Welding cables run along the outside of a robot and are held at seven places, at six of them inside a protective hose. Design the lower half of the clamp, one part for all seven; that makes 10,500 a year.

Take the mounting pad as datum. The hose's axis lies 52 mm above it. Round the hose is a split liner or a ball joint, 60 mm in diameter where it is gripped. The upper half of the clamp meets yours at the height of the hose's axis. Two M8 screws, 78 mm apart across the hose, pass down through both halves into threads in the pad. The narrowest pads measure 30 mm along the hose; another is round, 100 mm across. The ball joint's body bulges to a radius of 49 mm, starting 10 mm either side of the clamp's middle.

Allow 150 N from the moving hose in any direction. Coolant and weld spatter reach the clamp.

Seen along the hose, the saddle is a flat shape, so I cut it from 20 mm plate and stand it on edge. The laser makes the outline and the half-round seat in one pass. A casting would need a pattern and more machining for the same result.

The bulges of the ball joint leave 20 mm between them, so plain 20 mm plate would have no play there, and rolled plate can be some tenths thicker. After the laser, both faces are therefore milled, to a thickness of 19.5 mm, which gives 0.5 mm of play. The upper half stands between the same bulges, so I ask its designer for 19.5 mm too. The block is 96 mm wide and 52 mm high; its foot measures 94 mm across the corners, so it stays on the round pad.

The two 9 mm screw holes run down the full height, and are drilled in a jig. Each has 4.5 mm of metal to the seat and 4.5 mm to the outside, and 5.25 mm to each face of the plate.

A pull of 150 N along the hose tips the clamp with 7.8 N m. Over half the foot's depth that is 800 N, shared by two M8 screws, which is little. Aluminium 5052 resists coolant without a coating.

The model, in CadQuery:

```python
"""Clamp saddle, lying flat as it is cut: y runs up from the mounting pad, and z along the hose, with the clamp's middle at z = 10."""

import cadquery as cq

CLEAR = {3: 3.4, 4: 4.5, 5: 5.5, 6: 6.6, 8: 9, 10: 11, 12: 13.5, 16: 17.5}
CLAMP_BORE = 60
CLAMP_W = 96
CLAMP_T = 20
SADDLE_T = 19.5  # as milled; the ball joint's bulges leave 20
CLAMP_RISE = 52
CLAMP_APART = 78

CLAMP_HOLES = [(-CLAMP_APART / 2, 0), (CLAMP_APART / 2, 0)]

blank = (
    cq.Workplane("XY", origin=(0, 0, CLAMP_T / 2))
    .box(CLAMP_W, CLAMP_RISE, SADDLE_T, centered=(True, False, True))
    .edges("|Z")
    .fillet(2)
)
bore = cq.Workplane("XY", origin=(0, CLAMP_RISE, 0)).circle(CLAMP_BORE / 2).extrude(CLAMP_T)
holes = (
    cq.Workplane("XZ", origin=(0, 0, CLAMP_T / 2))
    .pushPoints(CLAMP_HOLES)
    .circle(CLEAR[8] / 2)
    .extrude(-CLAMP_RISE)
)

result = blank.cut(bore).cut(holes)
```
